A robot's welding torch is clamped to the end of a flat bar between two jaws. This is the jaw on the side of the screw heads. Origin: on the torch's axis z, at mid-height; the jaws close along y.

- Torch: in an insulating sleeve, 30 mm outside, from z = -19 to 19. A 46 mm collar rests on the jaws at z = 19.
- Bar: 24 mm thick (y = ±12), ending at x = -18, with 5.5 mm holes for the screws.
- Opposite jaw: faces y = 0.5, outer face at y = 22, tapped through M5 at x = -26 and 21, z = ±7.
- Loads: a 0.9 kg torch, and 50 N of hose pull at z = -40.
- Spatter falls on it. The torch is changed with a hex key.
- 200 a year.

One jaw has to grip two things of different thickness, so it is stepped. Over the bar it is recessed to y = -12 and bears flat on it, 0.5 mm clear of the bar's end. Round the torch it has half of a 30 mm bore and stops at y = -0.5. That leaves 1 mm between the jaws, so they close on the sleeve before they meet.

It is 38 mm high, the sleeve's full length, and holds the hose pull's 50 × 40 = 2,000 N mm without tilting. At 22 mm deep, 7 mm of metal remains behind the bore.

Four M5 x 35 screws pass through, two on each side of the torch. Their heads sit 6.5 mm deep, out of the spatter. Those at the bar have 3.5 mm of metal under the head and reach 7.5 mm into the other jaw.

It is milled from a 6061-T6 block, with 3 mm rounded corners.

CAD program (build123d, mm):

```python
"""Plain jaw. The screws pass the jaw at -y, and hold in the jaw at +y."""

from build123d import *

CLEAR = {2: 2.4, 2.5: 2.9, 3: 3.4, 4: 4.5, 5: 5.5, 6: 6.6, 8: 9}
COUNTERBORE = {2.5: 5.2, 3: 6.2, 4: 8, 5: 9.5, 6: 11, 8: 15}
POINT = 0.3  # height of a 118 degree drill point, in diameters
BAR_T = 24
JAW_IN, JAW_OUT, JAW_H, JAW_T, JAW_GAP, JAW_BORE = 34, 27, 38, 22, 1, 30
JAW_SCREW_X, JAW_SCREW_PITCH, JAW_SINK, BAR_END = (-26, 21), 14, 6.5, 18
INDEX_R = 18.5
INDEX_OUT = 3
JAW_DOWEL = (3, 8)
JAW_DOWEL_PITCH = 9
FRONTWARD = Rot(90, 0, 0)
CUT = Mode.SUBTRACT


def outline(points, plane=Plane.XZ, radius=0):
    with BuildSketch(plane) as sketch:
        with BuildLine():
            Polyline(*points, close=True)
        make_face()
        if radius:
            fillet(sketch.vertices(), radius)
    return sketch.sketch


def block(x0, x1, y0, y1, z0, z1, mode=Mode.ADD):
    with Locations(((x0 + x1) / 2, (y0 + y1) / 2, (z0 + z1) / 2)):
        Box(abs(x1 - x0), abs(y1 - y0), abs(z1 - z0), mode=mode)


def sink(seats, profile):
    """Cuts a round hole of that (radius, z) profile at each seat."""
    tool = Solid.revolve(outline(profile).face(), 360, Axis.Z)
    with Locations(*seats):
        add(tool, mode=CUT)


def drilled(seats, d, depth, point=False):
    sink(seats, [(0, 0), (d / 2, 0), (d / 2, -depth), (0, -depth - POINT * d * point)])


def reamed(seats, d, depth):
    core = d - 0.2
    sink(seats, [(0, 0), (d / 2, 0), (d / 2, -depth), (core / 2, -depth), (core / 2, -depth - 1), (0, -depth - 1 - POINT * core)])


JAW_DOWELS = [Pos(JAW_SCREW_X[0] + step * JAW_DOWEL_PITCH / 2, BAR_T / 2, 0) * FRONTWARD for step in (-1, 1)]
SLEEVE_DOWEL = Pos(0, INDEX_R, JAW_H / 2)


def jaw_screws(y):
    return [Pos(x, y, step * JAW_SCREW_PITCH / 2) * Rot(90, 0, 0) for x in JAW_SCREW_X for step in (-1, 1)]


side = -1

with BuildPart() as jaw:
    block(-JAW_IN, JAW_OUT, side * JAW_GAP / 2, side * JAW_T, -JAW_H / 2, JAW_H / 2)
    fillet(jaw.edges().filter_by(Axis.Y), 3)
    block(-JAW_IN, 0.5 - BAR_END, -BAR_T / 2, BAR_T / 2, -JAW_H, JAW_H, CUT)
    Hole(JAW_BORE / 2)
    drilled(jaw_screws(-JAW_T), 5 if side > 0 else CLEAR[5], 2 * JAW_T)
    if side < 0:
        drilled(jaw_screws(-JAW_T), COUNTERBORE[5], JAW_SINK)
    else:
        reamed(JAW_DOWELS, JAW_DOWEL[0], JAW_DOWEL[1] / 2)
        reamed([SLEEVE_DOWEL], JAW_DOWEL[0], JAW_DOWEL[1] - INDEX_OUT)

result = jaw.part
```
